Each side brush of a floor robot hangs under the body and is driven from a closed gear case above. One part should take the drive in the case and hand it down to the brush. Two per robot, 400,000 a year.

Datum: the case's thrust face, on the brush axis.

- Driving gear: 40 teeth, module 0.75, 27 mm away, its face 0.2 to 3.7 mm up.
- Bearings: 6.2 mm at the thrust face, tapering to 6 mm at 10.5 mm down; and 6.2 mm in the lid, 5 to 7.6 mm up.
- The shell below has a 7 mm hole.
- The brush's hub fits a 4.5 mm hexagon between 21 and 26 mm down, and is held by one 2.2 mm tapping screw from below.
- 169 rpm; 89 mN m when the brush jams.
- Hair and grit below the case.

A distance of 27 mm from a 40-tooth gear of module 0.75 gives 32 teeth. I mould gear, spindle and hexagon as one piece of acetal, so no press fit has to carry a jam. The jam puts 89/12 = 7.4 N on a tooth, about 8 MPa, and about 5 MPa of shear in the hexagon.

The spindle starts at 6 mm and tapers by 0.6° as it goes down. The case's bore tapers alike, so the clearance stays near 0.2 mm along the bearing and the mould still opens. A second journal above the teeth runs in the lid, which keeps the gear upright when bristles pull sideways. The hub is 4.8 mm high between thrust face and lid, with 0.2 mm of end play.

A solid spindle would sink, so a 3.6 mm hole cores it from above. The screw's pilot comes from below, and 1.5 mm of solid is left between them to keep dirt out.

The model, in FreeCAD:

```python
"""Brush gear.

z = 0 is the lower face of the teeth, 0.2 above the case's thrust face. THRUST_Z, GEAR_Z and the other fixed heights count from the floor under the robot.
"""

import math
import FreeCAD as App
import Part
from FreeCAD import Vector

DRAFT = 1
FINE = 0.6  # draft of ribs, bosses and bores
PLAY = 0.2  # running fit in a moulded bore
SMALL_PILOT = 1.75
HUB_Z1 = 12
HEX = 4.5
HEX_Z = 7
SPINDLE_D = 6
PRESSURE_ANGLE, BACKLASH, FACE = 20, 0.04, 3.5
BRUSH_MODULE = 0.75  # these teeth stay in mesh when play, scatter and the case's swelling part them by 0.5
BRUSH_TEETH = 32
CASE_TOP = 39
THRUST_Z, GEAR_Z = 33, 33.2
CASE_LID_TOP = CASE_TOP + 1.6
LID_BOSS_Z = CASE_TOP - 1


def polar(r, bearing, z=0):
    return Vector(r * math.cos(math.radians(bearing)), r * math.sin(math.radians(bearing)), z)


def boss(d, z0, z1, draft=FINE):
    """A round post, d across at z0, that narrows toward z1."""
    r, tip = d / 2, d / 2 - abs(z1 - z0) * math.tan(math.radians(draft))
    return Part.makeCone(r, tip, abs(z1 - z0), Vector(0, 0, z0), Vector(0, 0, z1 - z0))


def pilot(d, z0, z1, lead_in=0.3):
    """A cored hole for a tapping screw: a little over d at the mouth, and tapered."""
    r = (d + 0.06) / 2
    tip = r - abs(z1 - z0) * math.tan(math.radians(FINE))
    z = z0 + math.copysign(lead_in, z1 - z0)
    axis = Vector(0, 0, z1 - z0)
    mouth = Part.makeCone(r + lead_in, r, lead_in, Vector(0, 0, z0), axis)
    return mouth.fuse(Part.makeCone(r, tip, abs(z1 - z), Vector(0, 0, z), axis))


def involute(angle):
    return math.tan(angle) - angle


def half_tooth(teeth, r, module=BRUSH_MODULE):
    """Half the angle that a tooth covers at radius r, in radians."""
    pitch, alpha = module * teeth / 2, math.radians(PRESSURE_ANGLE)
    return (math.pi * module / 2 - BACKLASH) / (2 * pitch) + involute(alpha) - involute(math.acos(min(1, pitch * math.cos(alpha) / r)))


def toothing(teeth, module=BRUSH_MODULE):
    """An involute wheel with a tooth on +x."""
    pitch = module * teeth / 2
    root, tip = pitch - 1.25 * module, pitch + module
    base = max(pitch * math.cos(math.radians(PRESSURE_ANGLE)), root - 0.1)
    flank = [(r, math.degrees(half_tooth(teeth, r, module))) for r in (base, pitch, tip)]
    foot = flank[0][1]
    step = 360 / teeth
    edges = []
    for i in range(teeth):
        b = i * step
        near = [polar(r, b - a) for r, a in flank]
        far = [polar(r, b + a) for r, a in flank]
        near_foot, far_foot = polar(root, b - foot), polar(root, b + foot)
        edges += [
            Part.LineSegment(near_foot, near[0]).toShape(),
            Part.Arc(*near).toShape(),
            Part.LineSegment(near[2], far[2]).toShape(),
            Part.Arc(far[2], far[1], far[0]).toShape(),
            Part.LineSegment(far[0], far_foot).toShape(),
            Part.Arc(far_foot, polar(root, b + step / 2), polar(root, b + step - foot)).toShape(),
        ]
    return Part.Face(Part.Wire(edges))


def spur_gear(teeth, hub_d, hub_z0, hub_z1, module=BRUSH_MODULE):
    """A toothed rim, which stands from z = 0 to FACE, with a web in the middle and a hub."""
    rim = module * teeth - 5.2
    gear = toothing(teeth, module).extrude(Vector(0, 0, FACE))
    gear = gear.cut([boss(rim, 0, 1, DRAFT), boss(rim, FACE, FACE - 1, DRAFT)])
    return gear.multiFuse([boss(hub_d, FACE / 2, z) for z in (hub_z0, hub_z1)])


HUB_LOW, HUB_HIGH = THRUST_Z - GEAR_Z, LID_BOSS_Z - PLAY - GEAR_Z


def hexagon(flats, z):
    r = flats / 2 / math.cos(math.radians(30))
    corners = [polar(r, 60 * i, z) for i in range(6)]
    return Part.makePolygon(corners + corners[:1])


def make_brush_gear():
    shoulder, top = HUB_Z1 + PLAY - GEAR_Z, CASE_LID_TOP - GEAR_Z
    hex_end = HEX_Z - GEAR_Z
    hex_tip = HEX - 2 * (shoulder - hex_end) * math.tan(math.radians(FINE))
    gear = spur_gear(BRUSH_TEETH, SPINDLE_D + 1.6, HUB_LOW, HUB_HIGH)
    gear = gear.multiFuse([
        boss(SPINDLE_D, HUB_LOW, shoulder),
        boss(SPINDLE_D, HUB_HIGH, top),
        Part.makeLoft([hexagon(hex_tip, hex_end), hexagon(HEX, shoulder)], True, True),
    ])
    gear = gear.cut(boss(3.6, top, shoulder + 7))
    gear = gear.cut(pilot(SMALL_PILOT, hex_end, shoulder + 5.5))
    return gear.removeSplitter()


result = make_brush_gear()
Part.show(result)
```
